This is the back half of a half-finger glove for the healthy right hand; the palm half carries a small radio key. Datum: the side seam's plane, x away from the thumb, z from the cuff toward the fingers.

The palm half is sewn to yours along that seam, except at the openings. Its outline runs from x -36 to 32 at the cuff and -49 to 45 at z 84. Finger stalls, as outside diameter (the opening is 4 less), root (x, z) and lean: 23 at (-36, 82), -14°; 24 at (-12, 82), -3°; 24 at (13, 82), 4°; 19 at (32, 76), 26°. The thumb's is 24 at (-28, 42), -50°. All fingers end at z 117 and the thumb at x -63. The back of the hand needs 16 from the seam. A hook flap 34 wide, sewn to the palm half on the little finger's side, closes the cuff over x -22 to 18; it holds on your outer face, which must be loop. The wearer puts it on with a weak other hand. 20,000 a year.

Five round half-stalls grow out of a curved back, so flat cutting would need a seam at every finger. I shape one piece of laminate, 2 thick and loop-faced outside for the flap's hooks, over half a hand last and trim it. The depth is 18 outside, which leaves the hand its 16, and it thins toward the finger roots.

Getting it on with a weak hand decides the rest. A closed cuff would have to stretch over the knuckles. Instead there is an oval opening of 33 x 22 on the back, turned by 26°, and a knife slit from it down to the cuff at x 3. With the flap undone the cuff spreads. The flap covers x -22 to 18, so it shuts the slit with cloth on both sides.

The slit removes almost no cloth, so the edges meet again when closed. The finger ends are trimmed on one plane and the thumb on another: two straight cuts for all five hems.

The part in build123d (millimetres):

```python
"""Sensing back. Slit from the oval down: with the flap undone, the cuff opens for the hand."""

import math
from build123d import *

WRAP_T = 2
EDGE_R = 14
MITT_D = 18
MITT_ROWS = [(0, -36, 32, MITT_D), (12, -36.5, 33, MITT_D), (24, -37, 34.3, MITT_D), (36, -38, 36, MITT_D), (48, -39.5, 38.5, MITT_D), (60, -42, 41, MITT_D),
             (72, -46, 44, 17.4), (84, -49, 45, 15.5), (92, -49, 43.5, 13), (97, -47, 41, 10), (101, -43, 37, 6)]  # z, left, right, depth
MITT_TOP = 117
MITT_LEFT = -63
MITT_EDGE = 18
STALLS = [((-36, 82), -14, 23, 50), ((-12, 82), -3, 24, 50), ((13, 82), 4, 24, 50), ((32, 76), 26, 19, 60), ((-28, 42), -50, 24, 64),
          ((-50.5, 61), 56, 22, 22)]  # root, lean, diameter, length; the last is the web of the thumb
OVAL_AT, OVAL_SIZE, OVAL_ANGLE = (-4, 50), (33, 22), -26
SLIT_X, SLIT_W = 3, 0.4  # a knife cut from the oval to the cuff, under the flap


def half_section(z, left, right, depth, corners, side, wall):
    """Half a hand's outline from the seam at y = 0: a flat between two quarter ellipses."""
    (al, bl), (ar, br) = [(a - wall, b - wall) for a, b in corners]
    left, right, depth, past = left + wall, right - wall, depth - wall, -3 * wall
    at = lambda x, y: Vector(x, side * y, z)
    quarter = lambda a, b, c: Edge.make_bezier(at(*a), at(*b), at(*c), weights=[1, math.sqrt(0.5), 1])
    return Wire([
        Edge.make_line(at(left, past), at(left, depth - bl)), quarter((left, depth - bl), (left, depth), (left + al, depth)),
        Edge.make_line(at(left + al, depth), at(right - ar, depth)), quarter((right - ar, depth), (right, depth), (right, depth - br)),
        Edge.make_line(at(right, depth - br), at(right, past)), Edge.make_line(at(right, past), at(left, past))])


def mitt_last(side, wall=0):
    """The solids of half the sensing glove: the hand, five stalls that run on past their ends, and a web."""
    sunk = [wall * (1 - row[3] / MITT_D) / (1 - MITT_ROWS[-1][3] / MITT_D) for row in MITT_ROWS]
    rows = [(z - s, left, right, depth + 0.3 * s, ((MITT_EDGE, depth - 1), (EDGE_R, min(EDGE_R, depth - 1)))) for (z, left, right, depth), s in zip(MITT_ROWS, sunk)]
    stalls = [Location((x, 0, z), (0, lean, 0)) * Rot(0, 0, -90 * side) * Solid.make_cylinder(d / 2 - wall, long) for (x, z), lean, d, long in STALLS]
    return [Solid.make_loft([half_section(*row, side, wall) for row in rows]), *stalls]


def make_mitt(side):
    """The stalls' hems are trimmed on two planes"""
    with BuildPart() as mitt:
        for solid in mitt_last(side):
            add(solid)
        with Locations((MITT_LEFT, 0, 0)):
            Box(200, 40, MITT_TOP, align=(Align.MIN, Align.MIN if side > 0 else Align.MAX, Align.MIN), mode=Mode.INTERSECT)
        for solid in mitt_last(side, WRAP_T):
            add(solid, mode=Mode.SUBTRACT)
    return mitt.part


def oval_opening(height):
    with BuildPart() as opening:
        with BuildSketch(Plane.XZ):
            with Locations(OVAL_AT):
                Ellipse(OVAL_SIZE[0] / 2, OVAL_SIZE[1] / 2, rotation=OVAL_ANGLE)
        extrude(amount=height)
    return opening.part


with BuildPart() as back:
    add(make_mitt(-1))
    add(oval_opening(2 * MITT_D), mode=Mode.SUBTRACT)
    with Locations((SLIT_X, 0, 0)):
        Box(SLIT_W, 4 * MITT_D, 2 * OVAL_AT[1], mode=Mode.SUBTRACT)

result = back.part
```
